A 0.6 kg motor rotor that runs at 13,500 rpm has to be balanced to 1 g mm, and it needs a place near each end where metal can be drilled away. At each end of its 17.8 mm core the shaft has a seat of 11.03 mm diameter, 6 mm long, up to the core's shoulder. Glued magnets reach out to 24 mm diameter right beside that shoulder, and the fixed winding around them has a bore of 26 mm. The balancer uses a 3 mm drill, radially. Two go on each rotor, so 800 a year.

Steel beside the magnets would short part of their flux, so the ring is brass. C360 also turns and drills cleanly, and it is dense enough for a small hole to count.

An 11 mm bore on the 11.03 mm seat gives a press fit, and the 6 mm length fills the seat. The outside is 24 mm, level with the magnets: that closes the ends of their rows and leaves 1 mm to the winding.

Eight pilot holes of 3 mm, 1 mm deep, stand evenly round the middle of the rim, so the drill starts true and the ring itself adds no unbalance. Deepening one by 4 mm removes 0.24 g at a radius of about 9 mm, or 2 g mm: twice the permitted remainder. The drill's point then still stops short of the bore.

CAD program (FreeCAD, mm):

```python
"""Balance ring."""

import FreeCAD as App
import Part
from FreeCAD import Vector

MAGNET_D = 24
BALANCE_RING = (11, MAGNET_D, 6)
BALANCE_HOLES, BALANCE_HOLE_D, BALANCE_HOLE_L = 8, 3, 1  # the balancer drills them deeper, each by 4 mm or 2 g mm at most


def revolved(points):
    """The solid of a half section, given by its (radius, z) points."""
    corners = [Vector(r, 0, z) for r, z in points]
    section = Part.Face(Part.makePolygon(corners + corners[:1]))
    return section.revolve(Vector(0, 0, 0), Vector(0, 0, 1), 360)


def bushing(sizes, edge):
    """A plain ring with its edges broken."""
    bore, outside, length = sizes
    return revolved([
        (bore / 2 + edge, 0),
        (bore / 2, edge),
        (bore / 2, length - edge),
        (bore / 2 + edge, length),
        (outside / 2 - edge, length),
        (outside / 2, length - edge),
        (outside / 2, edge),
        (outside / 2 - edge, 0),
    ])


def radial(z, angle, radius):
    """A place on a round piece, with its Z pointing outward."""
    turn = App.Placement(Vector(0, 0, 0), App.Rotation(Vector(0, 0, 1), angle))
    return turn * App.Placement(Vector(radius, 0, z), App.Rotation(Vector(0, 1, 0), 90))


def drilled(d, depth, over=1):
    """The room of a drilled hole, down from z = 0, with the drill's point and some room over the surface."""
    return revolved([(0, -depth - 0.3 * d), (0, over), (d / 2, over), (d / 2, -depth)])


BALANCE_ANGLES = [k * 360 / BALANCE_HOLES for k in range(BALANCE_HOLES)]

hole = drilled(BALANCE_HOLE_D, BALANCE_HOLE_L)
balance = bushing(BALANCE_RING, 0.3)
for angle in BALANCE_ANGLES:
    place = radial(BALANCE_RING[2] / 2, angle, BALANCE_RING[1] / 2)
    balance = balance.cut(hole.transformed(place.toMatrix()))

result = balance
Part.show(result)
```
